An arm with an aluminium root folds by hand on a drone's hub, and this is the axle it turns on.
- The fork is 30 mm wide outside. Each cheek is 6 mm thick and has a reamed 5.00 mm hole.
- Two lugs on the arm, also bored 5.00 mm, turn on the axle between the cheeks.
- In flight it carries about 570 N square to its axis, shared by both cheeks.
- It must not turn in the fork, even while its fastener is being tightened.
- That fastener is an M3 x 6 button screw with a 0.5 mm washer, 7 mm across, fitted from one side. Tightening it must not squeeze the fork onto the arm.
- No lubrication in service; dust and damp.
- 1,800 a year.

Brass runs well against aluminium without oil and turns quickly, but for damp it is the wrong metal. The press fit and the turning lugs wear through the bores' anodising, brass would then corrode the bare aluminium, and the oxide could seize the arm. So the pin is 303 stainless steel, from the lathe. That attacks aluminium much less, still turns well, and can run dry in anodised bores at the slow pace of folding by hand.

The shank is 4.96 mm, which leaves 0.04 mm for the lugs to turn. Under the head, 3 mm of it is 5.04 mm across. Pressed into the first cheek, that band keeps the pin still while the screw is tightened. A short cone leads it into the hole.

The 7 x 1.2 mm head bears on one cheek. The shank is 30 mm long, the same as the fork, so the washer meets the pin's end and the screw can hardly pull the cheeks together.

The M3 thread is 7.5 mm deep and reaches past the second cheek's inner face. That shear plane keeps 12.2 mm² of steel, so half of 570 N gives 285 / 12.2 = 23 MPa, which is low for 303 stainless.

CAD program (build123d, mm):

```python
"""Pivot pin, turned from 303 stainless steel: in damp, brass would corrode the aluminium bores."""

import math
from build123d import *

M3 = 3
M3_PITCH = 0.5
TAP_DEPTH, DRILL_DEPTH = 7.5, 9.5  # blind threads
DRILL_POINT = 118
LEAD_IN = 0.3
BASE_W = 30
PIN_D = 5
PIN_PLAY = 0.04
PIVOT_HEAD = (7, 1.2)
PIVOT_GRIP, PIVOT_GRIP_L = 0.04, 3  # a press fit under the head keeps the pin from turning with its screw
UP = (Align.CENTER, Align.CENTER, Align.MIN)
DOWN = (Align.CENTER, Align.CENTER, Align.MAX)


def blind_thread(d=M3, pitch=M3_PITCH, depth=TAP_DEPTH, drilled=DRILL_DEPTH):
    """The room of a blind tapped hole, from z = 0 downward."""
    core = (d - pitch) / 2
    point = core / math.tan(math.radians(DRILL_POINT / 2))
    with BuildPart(mode=Mode.PRIVATE) as hole:
        with BuildSketch(Plane.XZ):
            Polygon((0, 0), (0, -drilled - point), (core, -drilled), (core, -depth), (d / 2, -depth), (d / 2, 0), align=None)
        revolve(axis=Axis.Z)
    return hole.part


with BuildPart() as pin:
    Cylinder(PIVOT_HEAD[0] / 2, PIVOT_HEAD[1], align=DOWN)
    Cylinder((PIN_D - PIN_PLAY) / 2, BASE_W, align=UP)
    Cylinder((PIN_D + PIVOT_GRIP) / 2, PIVOT_GRIP_L, align=UP)
    with Locations((0, 0, PIVOT_GRIP_L)):
        Cone((PIN_D + PIVOT_GRIP) / 2, (PIN_D - PIN_PLAY) / 2, LEAD_IN, align=UP)
    ends = pin.edges().filter_by(GeomType.CIRCLE).sort_by(Axis.Z)
    chamfer([ends[0], ends[-1]], LEAD_IN)
    with Locations((0, 0, BASE_W)):
        add(blind_thread(), mode=Mode.SUBTRACT)

result = pin.part
```
